Front and side walls of a robot's control cabinet, 430 mm wide outside. Datum: front face, mid-width, on the deck; x runs back, z up.

- Rear wall: ends at x 625.
- Roof, 2 thick: top at z 990, falling 35.5° forward from x 312.
- Deck threads M5: x 85, 325, 565; y ±228.
- Wall at y −215: door gap of 2.5, its middle line through (81, 57), (571, 57), (571, 923), (330, 923), (81, 745). Hinge screws M5: x 593, z 150 and 846, each also ±36. At x 49: M20 union z 55, M16 socket z 108, M25 gland z 168.
- Front: 120 fan, screws 105 square, z 102; 22 mm isolator z 450.
- Wall at y +215: 22 mm units (589, 655), (515, 875); M16 socket (565, 795).

Dust, splashes, knocks. 200 a year.

Three walls from one sheet leave no seam on the front corners, where knocks and water arrive. The sheet is 2 mm DC01, laser cut with all its openings while flat, then folded. Both front corners are rounded to 30 mm, which is kinder to people passing than a sharp fold.

The side walls end in skirts folded outward, so the deck screws are driven from outside. Their holes are 6.5 mm for M5, which takes up the error of a long folded part. A straight fold can't run round a corner, so the skirts start 38 mm behind the front. Ahead of them the wall stops 4 mm above the deck and leaves room for a foam strip to seal it.

The upper edge follows level roof and slope with 0.2 mm for the weld. The hinge holes are 6.4 mm for M5 clinch nuts, as 2 mm sheet is too thin for threads.

CAD program (CadQuery, mm):

```python
"""Cabinet shell. The brief's datum lies at x -965, y 0, z 105 here."""

import math
import cadquery as cq

TUBE = 100
DECK_T = 5
DECK_Z = TUBE + DECK_T
EDGE_BREAK = 0.3  # ground by hand on the sheet's cut edges
SHEET, BEND_R = 2, 2
FOLD = SHEET + BEND_R
CAB_X0 = -965
CAB_X1 = -340
CAB_W = 430
CORNER_R = 30
CAB_Y = CAB_W / 2
TOP_Z = 1095
SLOPE, SLOPE_X = 35.5, -653  # the console falls from here to the front
SKIRT, SKIRT_SCREW_Y, SKIRT_HOLE = 24, CAB_Y + 13, 6.5  # outward flange on the deck
SKIRT_X0 = CAB_X0 + CORNER_R + 8
SHELL_SCREWS_X = (-880, -640, -400)
DOOR_X0, DOOR_X1, DOOR_Z0, DOOR_Z1, DOOR_CUT_X, DOOR_GAP = -884, -394, 162, 1028, -635, 2.5
HINGE_Z = (255, 951)
HINGE_HOLE_X, HINGE_PITCH = 22, 36
VENT_HOLE = 116
FAN_SCREWS = 105
FRONT_VENT_Z = 207
ISOLATOR_Z = 555
PORT_X, GLAND_Z, GUARD_Z, AIR_Z = -916, 273, 213, 160
PANEL_HOLE, SMALL_HOLE = 22.3, 16.2  # IEC 60947-5-1
RELEASE_AT, LINE_AT, NETWORK_AT = (376, 760), (400, 900), (450, 980)  # toward the console and up on the far wall
CLEAR = {3: 3.4, 4: 4.5, 5: 5.5, 6: 6.6, 8: 9, 12: 13.5, 16: 17.5}
CLINCH_HOLE = {4: 5.4, 5: 6.4}


def tan(angle):
    return math.tan(math.radians(angle))


def cut_edges(sheet, thickness=SHEET):
    """The square edges along both sides of a sheet's cuts. Round holes lie under nuts and fittings, and are left out."""
    edges = []
    for edge in sheet.Edges():
        if edge.IsClosed() or abs(edge.Length() - thickness) <= 1e-3:
            continue
        middle = edge.positionAt(0.5)
        sides = [face.normalAt(middle) for face in edge.ancestors(sheet, "Face").Faces()]
        if abs(sides[0].dot(sides[-1])) < 0.1:
            edges.append(edge)
    return edges


WELD_GAP = 0.2
SIDE = cq.Plane(origin=(0, -CAB_Y, 0), xDir=(1, 0, 0), normal=(0, -1, 0))
FAR = cq.Plane(origin=(0, CAB_Y, 0), xDir=(-1, 0, 0), normal=(0, 1, 0))


def skirt_screws(xs):
    return [(x, side * SKIRT_SCREW_Y) for x in xs for side in (-1, 1)]


def hinge_screws(side):
    """side: 1 in the cabinet, -1 in the door."""
    return [(DOOR_X1 + side * HINGE_HOLE_X, z + k * HINGE_PITCH) for z in HINGE_Z for k in (-1, 0, 1)]


def u_wall():
    """A sheet rolled round both corners; its upper edge stays square to it, also under a slanted roof."""
    roof_gap = SHEET + WELD_GAP
    bottom, top = DECK_Z + FOLD, TOP_Z - roof_gap
    slope_x = SLOPE_X + roof_gap * tan(SLOPE / 2)
    front_top = top - (slope_x - CAB_X0) * tan(SLOPE)
    body = (
        cq.Workplane("XZ")
        .polyline([(CAB_X0, bottom), (CAB_X1, bottom), (CAB_X1, top), (slope_x, top), (CAB_X0, front_top)])
        .close()
        .extrude(CAB_Y, both=True)
        .edges("|Z and <X")
        .fillet(CORNER_R)
    )
    skins = body.faces("|Y or <X or %CYLINDER").vals()
    sheets = [cq.Solid.makeSolid(face.thicken(-SHEET).Shells()[0]) for face in skins]
    return cq.Workplane("XY").newObject(sheets).combine()


# outward flange along the foot of each side
skirt = (
    cq.Workplane(cq.Plane(origin=(SKIRT_X0, CAB_Y - SHEET, DECK_Z), xDir=(0, 0, -1), normal=(1, 0, 0)))
    .moveTo(-FOLD, 0)
    .radiusArc((0, FOLD), -FOLD)
    .lineTo(0, SKIRT)
    .lineTo(-SHEET, SKIRT)
    .lineTo(-SHEET, FOLD)
    .radiusArc((-FOLD, SHEET), BEND_R)
    .close()
    .extrude(CAB_X1 - SKIRT_X0)
)
skirt_holes = (
    cq.Workplane("XY", origin=(0, 0, DECK_Z))
    .pushPoints(skirt_screws(SHELL_SCREWS_X))
    .circle(SKIRT_HOLE / 2)
    .extrude(SHEET)
)
shell = u_wall().union(skirt).union(skirt.mirror("XZ")).cut(skirt_holes)

# door opening, half the gap outside the middle of the gap
cut_z = DOOR_Z1 - (DOOR_CUT_X - DOOR_X0) * tan(SLOPE)
door = (
    cq.Workplane(SIDE)
    .polyline([(DOOR_X0, DOOR_Z0), (DOOR_X1, DOOR_Z0), (DOOR_X1, DOOR_Z1), (DOOR_CUT_X, DOOR_Z1), (DOOR_X0, cut_z)])
    .close()
    .offset2D(DOOR_GAP / 2, "intersection")
    .extrude(-SHEET)
    .edges("|Y")
    .fillet(2)
)
side_holes = (
    cq.Workplane(SIDE)
    .pushPoints(hinge_screws(1))
    .circle(CLINCH_HOLE[5] / 2)
    .pushPoints([(PORT_X, GLAND_Z)])
    .circle(25.2 / 2)
    .pushPoints([(PORT_X, AIR_Z)])
    .circle(20.5 / 2)
    .pushPoints([(PORT_X, GUARD_Z)])
    .circle(SMALL_HOLE / 2)
    .extrude(-SHEET)
)
shell = shell.cut(door).cut(side_holes)

# front vent and isolator
vent = (
    cq.Workplane("YZ", origin=(CAB_X0, 0, FRONT_VENT_Z))
    .circle(VENT_HOLE / 2)
    .rarray(FAN_SCREWS, FAN_SCREWS, 2, 2)
    .circle(CLEAR[4] / 2)
    .extrude(SHEET)
)
isolator = cq.Workplane("YZ", origin=(CAB_X0, 0, ISOLATOR_Z)).circle(PANEL_HOLE / 2).extrude(SHEET)
shell = shell.cut(vent).cut(isolator)

# far wall
far_holes = (
    cq.Workplane(FAR)
    .pushPoints([RELEASE_AT, NETWORK_AT])
    .circle(PANEL_HOLE / 2)
    .pushPoints([LINE_AT])
    .circle(SMALL_HOLE / 2)
    .extrude(-SHEET)
)
shell = shell.cut(far_holes)

# all cut edges, but for the ends of the flanges that start beside the round corners
wall_edges = [edge for edge in cut_edges(shell.val()) if abs(edge.Center().x - SKIRT_X0) > 1e-3]
result = shell.newObject(wall_edges).chamfer(EDGE_BREAK)
```
